- Job: joins a 6 mm2 mains core with a screwed ring lug to a circuit board, at 32 A for hours.
- Board: 1.6 mm thick, with four soldered holes of 2.6 mm on a 12.8 x 6 mm rectangle.
- Lug: lies flat under an M4 screw in the middle of that rectangle. The axis of its barrel is 2.8 mm above its underside, and the barrel starts 7.5 mm from the screw.
- At three of the five, the core runs straight from the barrel through a current sensor, whose window is centred 12.8 mm above the board.
- The screw turns in an M4 clinch nut that needs a 5.4 mm hole; its body is 7.9 mm across and 2 mm high. The screw's tip reaches about 6 mm below the lug's underside and must not touch the board.
- The joint must take tightening without loading the solder on one side only.
- Quantity: 150,000 a year.

This is a small bridge that carries current and takes a screw's torque. Strip brass, 1.2 mm thick and tinned for soldering, does both, and at 150,000 a year it comes off a progressive die.

The sensor sets the height: 12.8 less 2.8 puts the top face 10 mm above the board. That also leaves the screw's tip about 4 mm of air. The bridge is 14 mm long, so the lug's barrel starts 0.5 mm beyond its end and can hang slightly below the top face.

Each side ends in two legs, 2 mm wide. Together the four give 9.6 mm² of brass, or 3.3 A/mm² at 32 A, and they share the torque between both sides. They reach 3.5 mm down, 1.9 mm past the board, for a full solder joint. The side walls rest on the board between them. The bends have an inner radius of one thickness.

The part in CadQuery (millimetres):

```python
"""Terminal."""

import cadquery as cq

TERMINAL_L = 14
TERMINAL_W = 14
TERMINAL_H = 10
TERMINAL_T = 1.2
LEG_W = 2
LEG_L = 3.5
LEG_PITCH = 6
CLINCH_HOLE = 5.4
ON_FLOOR = (True, True, False)

t = TERMINAL_T
inside = (
    cq.Workplane("XY")
    .box(TERMINAL_L - 2 * t, TERMINAL_W, TERMINAL_H - t, centered=ON_FLOOR)
    .edges("|Y and >Z")
    .fillet(t)
)
legs = (
    cq.Workplane("XY", origin=(0, 0, -LEG_L))
    .rarray(TERMINAL_L - t, LEG_PITCH, 2, 2)
    .rect(t, LEG_W)
    .extrude(LEG_L)
)
terminal = (
    cq.Workplane("XY")
    .box(TERMINAL_L, TERMINAL_W, TERMINAL_H, centered=ON_FLOOR)
    .edges("|Y and >Z")
    .fillet(2 * t)
    .cut(inside)
    .union(legs)
    .faces(">Z")
    .workplane(origin=(0, 0, 0))
    .hole(CLINCH_HOLE)
)

result = terminal
```
